A carriage that moves vertically has to trip an optical sensor at the bottom of its stroke. Three drives per instrument make 600 pieces a year.

Take x outward from the carriage's right side face, y toward the back, z from the bench with the carriage at home. The face spans y 171 to 207 and z 68 to 92, with M3 threads at y 189 and 201, z 72.

The sensor is behind a fixed plate that fills y 220 to 228. The plate has a slot from x -2.5 to 6.5 and z 65 to 254. The sensor's fork lies at y 228 to 235, opens upward from z 66 to 75, and is 5 mm wide between x -1.7 and 3.3.

The carriage rises 150.8 mm from home and can sink 0.8 mm below it. No load but its own weight; dry, with traces of grease.

The fork's gap lies in line with the carriage's side face, so a flat strip screwed to that face runs straight into it without a bend. I laser-cut it from 1.52 mm 5052-H32 and tumble the edges smooth.

In the fork it has about 1.7 mm of air on each side. It runs from y 184 to 238, 3 mm past the sensor, so the whole depth of the fork is covered.

Its lower edge is at z 68 at home, 7 mm into the fork, and stays 1.2 mm above the fork's floor when the carriage sinks onto its bumper. The strip is 24 mm high, which keeps the 31 mm overhang stiff; at the top of the stroke it ends at z 243, 11 mm below the slot's end.

Two 3.4 mm holes take the M3 screws. Their 0.4 mm of play, over only 12 mm between the screws, would let the tail droop 1.3 mm at the sensor's far side, enough to touch the fork's floor when the carriage is on its bumper. So carriage and strip stand on a flat plate, with their lower edges flush, while the screws are tightened; from then on the two screws stop it from turning. Corners are rounded to 2 mm.

CAD program (CadQuery, mm):

```python
"""Home flag, drawn lying flat: x, y and z here are the brief's y, z and x, and z = 0 is the side on the carriage."""

import cadquery as cq

CLEAR = {3: 3.4, 4: 4.5, 5: 5.5}  # ISO 273 clearance holes
ARM_Z0 = 68
FLAG_T, FLAG_Y0, FLAG_Y1, FLAG_H, FLAG_SCREW_YS, FLAG_SCREW_Z = 1.52, 184, 238, 24, (189, 201), 72

flag = (
    cq.Workplane("XY", origin=(FLAG_Y0, ARM_Z0, 0))
    .box(FLAG_Y1 - FLAG_Y0, FLAG_H, FLAG_T, centered=False)
    .edges("|Z")
    .fillet(2)
    .faces(">Z")
    .workplane(origin=(0, 0, 0))
    .pushPoints([(y, FLAG_SCREW_Z) for y in FLAG_SCREW_YS])
    .hole(CLEAR[3])
)

result = flag
```
